- Job: fix the settings of a valve's hand lever over a quarter turn, and stop the lever at both ends.
- Datum: shaft axis, and the valve's top face as height 0. Shut is 0°, open 90°.
- Mounting: on that face by two M8 bolts on a 70 mm circle, at 135° and 315°. Older top works with an 82.6 mm circle should fit too.
- Shaft 13.92 mm; a circlip 16.8 mm across lies just below and must not pass.
- Lever hub turns above, its underside at 5 mm.
- Lever: side walls 13 mm either side of its centreline, lower edge at 8.5 mm.
- Latch nose: rises from below, 54.5 mm from the axis outward; 4.65 mm wide there, about 6.2 mm at 59.5. Room ends at radius 65.
- Settings every 10°, ends included.
- Locking: a padlock through a 6 mm hole beside the lever keeps it shut, or open.
- Load: 33 N·m against any setting or stop.
- Damp air; 10,000 a year.

One flat piece with punched settings and bent-up stops suits a progressive die: S355 strip, 4 mm thick, tumbled and zinc plated. That thickness leaves 1 mm under the turning hub.

Ten notches run from 5.2 mm wide at radius 53.5 to 7 mm at 59.5, matching the nose's taper. The teeth are 4.1 mm wide at the root, about the sheet's thickness. The nose's force is 33,000 / 57 = 579 N, and bending at the root is 579 × 3.5 / 11.2 = 181 MPa.

Two tabs, 12 mm wide, stand to 12 mm and catch 3.5 mm of the lever's side wall. The lever strikes them edge-on, their stiff direction: 673 N × 6.25 mm / 96 mm³ = 44 MPa. A 4 mm slot beside each keeps its bend from tearing.

The 15 mm bore passes the shaft but traps the circlip. Slots at 45° cover both bolt circles.

CAD program (FreeCAD, mm):

```python
"""Notch plate."""

import math
import FreeCAD as App
import Part
from FreeCAD import Vector

flange_circle, flange_hole, flange_holes = 70, 9.5, 4
lever_width = 26
plate_r, plate_thick, tooth_r, root_r, plate_round = 51, 4, 59.5, 53.5, 1
notches, notch_step, notch_root, notch_mouth = 10, 10, 5.2, 7
notch = [(tooth_r, -notch_mouth / 2), (root_r, -notch_root / 2), (root_r, notch_root / 2), (tooth_r, notch_mouth / 2),
         (tooth_r + 1, 0)]
plate_bore = 15
slot_circle = 82.6  # the slots also fit a 3 1/4 inch top flange circle
lock_hole, lock_r, lock_angles = 6, 48.5, (25, 65)
tab_side, tab_width, tab_high, tab_bend = lever_width / 2, 12, 12, 3.2
tab_relief = plate_thick  # each stop stands off by a slot, which keeps its bend from tearing
tab_root = plate_r - plate_thick - tab_bend
relief_end = tab_root - plate_thick / 2

origin = Vector(0, 0, 0)
up = Vector(0, 0, 1)


def polar(r, angle):
    return r * math.cos(math.radians(angle)), r * math.sin(math.radians(angle))


def round_upright_edges(shape):
    edges = [e for e in shape.Edges if abs(e.tangentAt(e.FirstParameter).z) > 0.99]
    return shape.makeFillet(plate_round, edges)


diagonal = Vector(1, -1, 0)

inside = plate_r - plate_thick
bend_z = plate_thick + tab_bend
outer_y, outer_z = polar(plate_thick + tab_bend, -45)
inner_y, inner_z = polar(tab_bend, -45)
p1, p2, p3, p4, p5, p6, p7, p8, outer_mid, inner_mid = [
    Vector(-tab_side, y, z)
    for y, z in [
        (relief_end, 0),
        (tab_root, 0),
        (plate_r, bend_z),
        (plate_r, tab_high),
        (inside, tab_high),
        (inside, bend_z),
        (tab_root, plate_thick),
        (relief_end, plate_thick),
        (tab_root + outer_y, bend_z + outer_z),
        (tab_root + inner_y, bend_z + inner_z),
    ]
]
stop_outline = Part.Wire([
    Part.LineSegment(p1, p2).toShape(),
    Part.Arc(p2, outer_mid, p3).toShape(),
    Part.LineSegment(p3, p4).toShape(),
    Part.LineSegment(p4, p5).toShape(),
    Part.LineSegment(p5, p6).toShape(),
    Part.Arc(p6, inner_mid, p7).toShape(),
    Part.LineSegment(p7, p8).toShape(),
    Part.LineSegment(p8, p1).toShape(),
])
stop = Part.Face(stop_outline).extrude(Vector(-tab_width, 0, 0))

# toothed sector
corner = tab_relief - tab_side
plate = Part.makeCylinder(tooth_r, plate_thick).common(
    Part.makeBox(2 * tooth_r, 2 * tooth_r, plate_thick, Vector(corner, corner, 0))
)
notch_outline = Part.makePolygon([Vector(x, y, 0) for x, y in notch + notch[:1]])
notch_cutter = Part.Face(notch_outline).extrude(Vector(0, 0, plate_thick))
for i in range(notches):
    plate = plate.cut(notch_cutter.rotated(origin, up, i * notch_step))
plate = round_upright_edges(plate.removeSplitter())

# round plate, with room for the stops
relief = round_upright_edges(
    Part.makeBox(tab_relief, tab_high, plate_thick, Vector(-tab_side, relief_end, 0))
)
tab_room = Part.makeBox(tab_width, tab_width, plate_thick, Vector(-tab_side - tab_width, tab_root, 0))
plate = plate.fuse(Part.makeCylinder(plate_r, plate_thick)).removeSplitter()
for cutter in (tab_room, relief):
    plate = plate.cut(cutter).cut(cutter.mirror(origin, diagonal))

# bore, flange holes and slots, lock holes
slot_start, slot_end, slot_r = flange_circle / 2, slot_circle / 2, flange_hole / 2
s1, s2 = Vector(slot_start, -slot_r, 0), Vector(slot_end, -slot_r, 0)
s3, s4 = Vector(slot_end, slot_r, 0), Vector(slot_start, slot_r, 0)
slot_outline = Part.Wire([
    Part.LineSegment(s1, s2).toShape(),
    Part.Arc(s2, Vector(slot_end + slot_r, 0, 0), s3).toShape(),
    Part.LineSegment(s3, s4).toShape(),
    Part.Arc(s4, Vector(slot_start - slot_r, 0, 0), s1).toShape(),
])
slot = Part.Face(slot_outline).extrude(Vector(0, 0, plate_thick))

holes = [Part.makeCylinder(plate_bore / 2, plate_thick)]
for i in range(flange_holes):
    angle = i * 360 / flange_holes
    holes.append(Part.makeCylinder(flange_hole / 2, plate_thick, Vector(*polar(flange_circle / 2, angle), 0)))
    holes.append(slot.rotated(origin, up, 45 + angle))
for a in lock_angles:
    holes.append(Part.makeCylinder(lock_hole / 2, plate_thick, Vector(*polar(lock_r, a), 0)))
for hole in holes:
    plate = plate.cut(hole)

result = plate.fuse(stop).fuse(stop.mirror(origin, diagonal)).removeSplitter()
Part.show(result)
```
